A drone lands on two skids, on sand, shingle and rock. Design the bar of one skid, measured from its middle.
- Two leg fittings hold it, centred at 131 mm each way. Each has a 10.1 mm bore, 22 mm long, and a 2 mm spring pin across it at 126 mm.
- Two ribbed rubber sleeves, 64 mm long and centred at 41 mm, stretch over it from the ends.
- A soft plug closes each end; it will be moulded to suit whatever you choose.
- Worst landing: the whole 3.2 kg aircraft at 3 g, 94 N, on one stone midway between the fittings.
- It is dipped in salt water.
- We need 6,000 a year.

A stone in the middle is the case that sizes this piece: 94 N over a 262 mm span bends it with 94 x 262 / 4 = 6.2 N m. I take 6061-T6 tube, 10 mm outside with a 1 mm wall. At 58 mm³ that comes to 106 MPa, under half its yield strength, and the tube slides into the 10.1 mm bores.

It is 284 mm long, so its ends are flush with the outer faces of the fittings and the plugs can seat there. The only machining is a 2 mm hole at 126 mm each way. The pins fix the skid lengthwise and stop it turning, and the holes lie near the supports, where bending is almost nil.

The tube is sawn, drilled and then anodised, so the holes are protected as well.

The part in OpenSCAD (millimetres):

```openscad
// Skid.

$fn = 96;

SKID_X = 131;
SKID_LENGTH = 284;
TUBE_D = 10;
TUBE_WALL = 1;
TEE_PIN = [2, 12];
TEE_PIN_X = -5;

module ring(bore, outside, z0, z1) {
    translate([0, 0, z0])
        linear_extrude(height = z1 - z0)
            difference() {
                circle(d = outside);
                circle(d = bore);
            }
}

SKID_HOLES = [SKID_X + TEE_PIN_X, -SKID_X - TEE_PIN_X];

module skid() {
    difference() {
        ring(TUBE_D - 2 * TUBE_WALL, TUBE_D, -SKID_LENGTH / 2, SKID_LENGTH / 2);
        for (z = SKID_HOLES)
            translate([0, 0, z])
                rotate([0, 90, 0])
                    cylinder(h = 2 * TUBE_D, d = TEE_PIN[0], center = true);
    }
}

skid();
```
